Design the head housing of a disinfection tower. Heights count from its lower rim, outside radius 198; angles from the front.

- Below: four tabs with M4 threads, radius 194.4, height 18, at 110, 160, 200 and 250 degrees.
- Above: a translucent neck stands on a flat at height 160, out to radius 84. An LED ring lies on the flat inside it, at radius 57; its 3 mm lead goes down through the roof at the back. The nozzle cap, under 1 kg, is screwed down at height 190 at four points, radius 35, on the diagonals. Its 46 mm mist stem passes through the middle. Drips fall there.
- Front: a touch screen, glass 190 × 118, body 166 × 96 × 16, leaning back 25 degrees for a standing reader.
- Six presence sensors of 12 mm, looking level: three forward, the others at 104, 180 and 256 degrees.
- Rear: emergency stop (22 mm hole, struck mostly downward), power button (19 mm), 40 mm speaker.

People push the head with up to 90 N before the tower tips. 1,500 a year.

So many fittings on one visible body suit a moulding: ABS, 3 mm thick, drawn upright. The screen leans in a scooped hollow, and its window and the seats of the front sensors are formed by one slide. The other side holes point in many directions and would each need a slide, so they are drilled: stop, power, speaker, rear sensors and the four fixing screws.

The roof dips to a flat at height 160 for the neck. Four hollow towers rise 30 mm from it to carry the cap, so the neck bears no load. Drips would gather in the dip, so a dam 5 mm high at radius 65 keeps them from the holes inside it.

The stop button has a flat on the rear shoulder, which faces 60 degrees up from level. A push of 90 N is 23 N on each fixing screw if shared. At the top of the head, height 174, it also acts 156 mm above the screws: 90 × 156 = 14,000 N mm. The two pairs of screws stand 116 mm apart from front to back, so this adds 14,000 / 116 / 2 = 60 N up or down on each. Together that is about 65 N, or 5.4 MPa on 4 × 3 mm of ABS, which yields near 40 MPa: it holds. Corners across the back have a 1.5 mm radius inside, and the roof's towers 1.2 mm at their feet.

CAD program (CadQuery, mm):

```python
"""Head shell. Heights count from the floor under the tower: the lower rim lies at z = 1050. The front is -y."""

import math
import cadquery as cq

WALL = 3  # large mouldings
CORNER, RIB_ROOT = WALL / 2, 1.2  # radii inside the mouldings: between walls, and at the foot of ribs and bosses
DIAGONALS = (45, 135, 225, 315)
HEAD_Z = 1050
NECK_Z = 1210
DISH_Z = 1247
COLUMN_R = 198
HEAD = [(COLUMN_R, HEAD_Z), (196, 1203, 6), (170, 1224, 9), (150, 1224, 40), (105, NECK_Z, 40), (0, NECK_Z)]
SCREEN_FOOT, SCREEN_LEAN, SCREEN_RISE = (0, -144, 1090), 25, 60.5
SCREEN_BODY = (166, 96, 16)
SCOOP_HALF, SCOOP_FLARE, SILL_Z, SILL_SLOPE, SILL_BACK, SCOOP_BLEND = 102, 14, 1056, 32.5, 150, 4
PIR_PITCH = 28.5
PIR_Z = 1068
PIR_D = 12
PIR_SEAT = 161
PIR_REACH = 30
REAR_PIR_AZIMUTHS = (104, 180, 256)
REAR_PIR_Z = 1072
PAD_FOOT, PAD_LEAN = (0, 189, 1092), 1.5  # flat for power button and speaker at the back
POWER_AT, POWER_D, SPEAKER_AT = (-26, 26), 19, (22, 27)  # on that flat
STOP_R, STOP_Z, STOP_LEAN, STOP_D = 170, 1215, 60, 22  # on the rear shoulder: the stop button is struck downward, so it doesn't rock the tower
HEAD_SCREWS, HEAD_SCREW_Z = (110, 160, 200, 250), 1068
NECK = [(84, NECK_Z), (83, 1214, 3), (48, 1227, 8), (47.5, DISH_Z)]
NECK_SCREW_R, NECK_TOWER_Z, NECK_LIGHT_R, DAM_R, DAM_H = 35, 1240, 57, 65, 5
DUCT_D = 50
CLEAR = {3: 3.4, 4: 4.5, 5: 5.5, 6: 6.6, 8: 9, 10: 11}


def sin(angle):
    return math.sin(math.radians(angle))


def cos(angle):
    return math.cos(math.radians(angle))


def tan(angle):
    return math.tan(math.radians(angle))


def polar(u, azimuth, v=0):
    """The place u outward at an azimuth and v to its side."""
    return u * sin(azimuth) + v * cos(azimuth), v * sin(azimuth) - u * cos(azimuth)


def figure(points, plane="XY", offset=0):
    """A closed figure on a plane; a corner with a third number is rounded by it."""
    path = cq.Workplane(plane).workplane(offset=offset)
    for k, here in enumerate(points):
        p = cq.Vector(*here[:2])
        go = path.lineTo if k else path.moveTo
        if len(here) < 3 or here[2] <= 0:
            path = go(p.x, p.y)
            continue
        a = (cq.Vector(*points[k - 1][:2]) - p).normalized()
        b = (cq.Vector(*points[(k + 1) % len(points)][:2]) - p).normalized()
        half, r = a.getAngle(b) / 2, here[2]
        start, end = p + a * (r / math.tan(half)), p + b * (r / math.tan(half))
        middle = p + (a + b).normalized() * (r / math.sin(half) - r)
        path = go(start.x, start.y).threePointArc((middle.x, middle.y), (end.x, end.y))
    return path.close()


def turned(points):
    """A profile in (radius, height), revolved about z."""
    return figure(points, "XZ").revolve(360, (0, 0, 0), (0, 1, 0))


def prism(points, plane, depth, start=0):
    """A figure on a plane, drawn out from start by depth."""
    return figure(points, plane, start).extrude(depth)


def inward(points, wall, closed=False):
    """The line that lies a wall's thickness to the left; open ends stay level or upright."""
    result, last = [], len(points) - 1
    for k, here in enumerate(points):
        p = cq.Vector(*here[:2])
        ways = []
        if closed or k > 0:
            ways.append((p - cq.Vector(*points[k - 1][:2])).normalized())
        if closed or k < last:
            ways.append((cq.Vector(*points[(k + 1) % len(points)][:2]) - p).normalized())
        a, b = [cq.Vector(-w.y, w.x) for w in (ways[0], ways[-1])]
        if len(ways) == 1:
            shift = cq.Vector(wall / a.x, 0) if abs(a.x) > 0.3 else cq.Vector(0, wall / a.y)
        else:
            shift = (a + b) * (wall / (1 + a.dot(b)))
        radius = [max(here[2] - math.copysign(1, a.cross(b).z) * wall, 0)] if len(here) > 2 else []
        result.append((p.x + shift.x, p.y + shift.y, *radius))
    return result


def radius_at(points, z):
    """A profile's radius at a height, and how far it leans outward there."""
    a, b = next((a, b) for a, b in zip(points, points[1:]) if a[1] <= z <= b[1])
    slope = (b[0] - a[0]) / (b[1] - a[1])
    return a[0] + slope * (z - a[1]), math.degrees(math.atan(slope))


def touches(edge, *shapes):
    """Whether the middle of an edge lies on all the shapes."""
    middle = cq.Vertex.makeVertex(*edge.positionAt(0.5).toTuple())
    return all(middle.distance(s) < 1e-3 for s in shapes)


def box_points(width, height, radius=0, at=(0, 0)):
    return [(at[0] + x * width / 2, at[1] + y * height / 2, radius) for x, y in ((-1, -1), (1, -1), (1, 1), (-1, 1))]


def boss(at, d, tip, root, draft=1):
    """A drafted pin, d across at the height of its tip."""
    height = abs(root - tip)
    wide = d / 2 + height * tan(draft)
    low, high = (d / 2, wide) if tip < root else (wide, d / 2)
    return cq.Solid.makeCone(low, high, height, cq.Vector(*at, min(tip, root)))


def facing(azimuth, r, z, lean=0):
    """A place on a round wall: z points out of it, tipped down by lean, and y up along it."""
    return cq.Location((0, 0, 0), (0, 0, 1), azimuth) * cq.Location((0, -r, z), (1, 0, 0), 90 + lean)


SCREEN = cq.Location(SCREEN_FOOT, (1, 0, 0), 90 - SCREEN_LEAN) * cq.Location((0, SCREEN_RISE, 0))
BACK_PAD = facing(180, PAD_FOOT[1], PAD_FOOT[2], -PAD_LEAN)
STOP = facing(180, STOP_R, STOP_Z, -STOP_LEAN)
PIRS = [cq.Location((k * PIR_PITCH, 0, 0)) * facing(0, PIR_SEAT, PIR_Z) for k in (-1, 0, 1)]
REAR_PIRS = [facing(a, radius_at(HEAD, REAR_PIR_Z)[0], REAR_PIR_Z, radius_at(HEAD, REAR_PIR_Z)[1]) for a in REAR_PIR_AZIMUTHS]
HEAD_FIXINGS = [facing(a, radius_at(HEAD, HEAD_SCREW_Z)[0], HEAD_SCREW_Z) for a in HEAD_SCREWS]
SPEAKER_HOLES = [(SPEAKER_AT[0] + x, SPEAKER_AT[1] + y) for x, y in [(0, 0), *(polar(6.5, a) for a in range(0, 360, 60)), *(polar(13, a) for a in range(0, 360, 30))]]


def scoop(deeper=0):
    """The hollow that the screen leans in, above a conical sill."""
    wing = 130
    section = [(-SCOOP_HALF - wing, 120), (-SCOOP_HALF - wing, wing * tan(SCOOP_FLARE)), (-SCOOP_HALF, 0, 25), (SCOOP_HALF, 0, 25),
        (SCOOP_HALF + wing, wing * tan(SCOOP_FLARE)), (SCOOP_HALF + wing, 120)]
    trough = cq.Workplane(obj=prism(inward(section, -deeper, True), "XZ", 320, -160).val().moved(SCREEN))
    edge = COLUMN_R + SILL_BACK
    sill = turned([(0, HEAD_Z - 100), (edge + 20, HEAD_Z - 100), (edge + 20, SILL_Z - 20 * tan(SILL_SLOPE)), (0, SILL_Z + edge * tan(SILL_SLOPE))])
    sill = sill.translate((0, SILL_BACK, -deeper / cos(SILL_SLOPE)))
    sides = trough.shells().val(), sill.shells().val()

    def in_crease(e):
        middle = e.positionAt(0.5)
        return abs(middle.x) < SCOOP_HALF + 10 and middle.y > -170 and touches(e, *sides)

    return trough.cut(sill).edges().filter(in_crease).fillet(SCOOP_BLEND + 3 + deeper)


def back_flat(deeper=0):
    return prism(inward([(-14, 14), (0, 0), (160, 0), (160, 14)], -deeper, True), "YZ", 200, -100).val().moved(BACK_PAD)


def head_body(wall=0):
    """The head as a solid, less a wall; the scoop's edges are blended."""
    line = inward(HEAD, wall)
    r, z = line[0]
    foot = [(0, z - wall), (r, z - wall)] if wall > 0 else [(0, z)]  # the open end runs past
    plain, cutter = turned([*foot, *line]), scoop(wall)
    outside, hollow = plain.shells().val(), cutter.val()
    return (
        plain.cut(cutter)
        .edges().filter(lambda e: touches(e, hollow, outside))
        .fillet(SCOOP_BLEND - wall)
        .cut(back_flat(wall))
        .cut(cq.Workplane(cq.Plane(STOP)).workplane(offset=-wall).rect(200, 120).extrude(30))
    )


def head_room():
    """The hollow of the head, rounded across the back: under the stop button's flat and at the foot of the other."""
    def across_back(e):
        middle = e.positionAt(0.5)
        return abs(middle.x) < 1 and middle.y > STOP_R and middle.z > HEAD_Z

    return head_body(WALL).edges().filter(across_back).fillet(CORNER)


def screen_window():
    """The opening before the screen, which widens toward the front."""
    _, y, z = SCREEN.toTuple()[0]
    opening = box_points(SCREEN_BODY[0] + 1, (SCREEN_BODY[1] + 5) * cos(SCREEN_LEAN), 2, (0, z))
    wide = inward(opening, -60 * tan(1), True)
    return cq.Solid.makeLoft([figure(opening, "XZ", -y - 30).val(), figure(wide, "XZ", -y + 30).val()], True)


towers = [polar(NECK_SCREW_R, a) for a in DIAGONALS]
half = PIR_D / 2 + 2.2
cradle = [(-half, -half, half - 0.2), (half, -half, half - 0.2), (half + 0.5, 14), (-half - 0.5, 14)]

head = head_body().cut(head_room())

# seat the sensors under the sill
seat = head_body(WALL / 2)
for place in PIRS:
    head = head.union(prism(cradle, cq.Plane(place), PIR_REACH).intersect(seat))
for place in PIRS:
    head = head.cut(boss((0, 0), PIR_D + 0.05, -1, PIR_REACH, 0.5).moved(place))

# keeps drips from the holes
head = head.union(turned([(DAM_R - 1, NECK_Z - 1), (DAM_R + 1, NECK_Z - 1), (DAM_R + 0.8, NECK_Z + DAM_H), (DAM_R - 0.8, NECK_Z + DAM_H)]))

# carry the cap
for p in towers:
    head = head.union(boss(p, 12.5, NECK_TOWER_Z, NECK_Z - 1))
head = (
    head.edges("%CIRCLE")
    .filter(lambda e: abs(e.Center().z - NECK_Z) < 0.01 and e.radius() < NECK[0][0])
    .fillet(RIB_ROOT)
)
for p in towers:
    head = head.cut(boss(p, 7.8, NECK_TOWER_Z - WALL, NECK_Z - WALL - 1))
head = head.cut(cq.Workplane(origin=(0, 0, NECK_TOWER_Z - 5)).pushPoints(towers).circle(3.9 / 2).extrude(6))

neck_floor = cq.Workplane(origin=(0, 0, NECK_Z - 5))
head = head.cut(neck_floor.circle((DUCT_D - 1) / 2).extrude(6))
head = head.cut(neck_floor.moveTo(0, NECK_LIGHT_R).circle(6 / 2).extrude(6))
head = head.cut(screen_window())

holes = [(STOP, STOP_D + 0.25), *((place, PIR_D + 0.05) for place in REAR_PIRS), *((place, CLEAR[4]) for place in HEAD_FIXINGS)]
for place, d in holes:
    head = head.cut(cq.Workplane(cq.Plane(place)).workplane(offset=-6).circle(d / 2).extrude(8))
pad = cq.Workplane(cq.Plane(BACK_PAD)).workplane(offset=-6)
head = head.cut(pad.pushPoints([POWER_AT]).circle((POWER_D + 0.25) / 2).extrude(8))
head = head.cut(pad.pushPoints(SPEAKER_HOLES).circle(3 / 2).extrude(8))

result = head
```
